Each of the machine's four legs is moved in and out by a Tr20 x 4 stainless screw, turned by hand. Design the nut that sits in the leg's inner end.

The leg is a square aluminium tube, 45 mm outside and 39 mm inside, cut square. The wall of the sewer pushes it toward the screw with up to 1,500 N. It slides in a socket 54 mm square inside. Two opposite walls of the tube have 5 mm holes, 16 mm from its end, for pins that also hold a guide bush and reach 7 mm inside the tube's wall.

The nut's two ends are also the stops of the leg's travel. It is set a few times per job, in dirty water with little grease. 24 a year.

Bronze runs on a stainless screw with poor grease where steel would seize, so the nut is phosphor bronze, turned from bar and tapped.

The thrust should not pass through the pins. A flange 45 mm across and 6 mm thick therefore lies on the tube's end and takes the 1,500 N directly. The body behind it is 38.5 mm, a loose fit in the 39 mm tube.

At 36 mm long the nut has nine turns of thread. Their flank area is about 1,020 mm², so the pressure is only 1.5 MPa.

The pins hold the nut against turning. Setting under full load takes about 3 N·m, or some 80 N on each pin. Their blind holes are 7 mm deep, 22 mm from the flange's face, and stop 2 mm short of the thread.

The part in CadQuery (millimetres):

```python
"""Leg nut."""

import cadquery as cq

LEG_PIN_AT = 16
LEG_PIN = (5, 14)
SCREW_D = 20
NUT_L, NUT_FLANGE_T, NUT_D, NUT_FLANGE_D, NUT_PIN_DEPTH = 36, 6, 38.5, 45, 7


def leg_nut_profile():
    return [(SCREW_D / 2, 0), (NUT_FLANGE_D / 2, 0), (NUT_FLANGE_D / 2, NUT_FLANGE_T), (NUT_D / 2, NUT_FLANGE_T), (NUT_D / 2, NUT_L - 1), (NUT_D / 2 - 1, NUT_L), (SCREW_D / 2, NUT_L)]


nut = cq.Workplane("XZ").polyline(leg_nut_profile()).close().revolve(360, (0, 0, 0), (0, 1, 0))
for side in (-1, 1):
    pin_hole = (
        cq.Workplane("YZ", origin=(side * NUT_D / 2, 0, NUT_FLANGE_T + LEG_PIN_AT))
        .circle(LEG_PIN[0] / 2)
        .extrude(-side * NUT_PIN_DEPTH)
    )
    nut = nut.cut(pin_hole)

result = nut
```
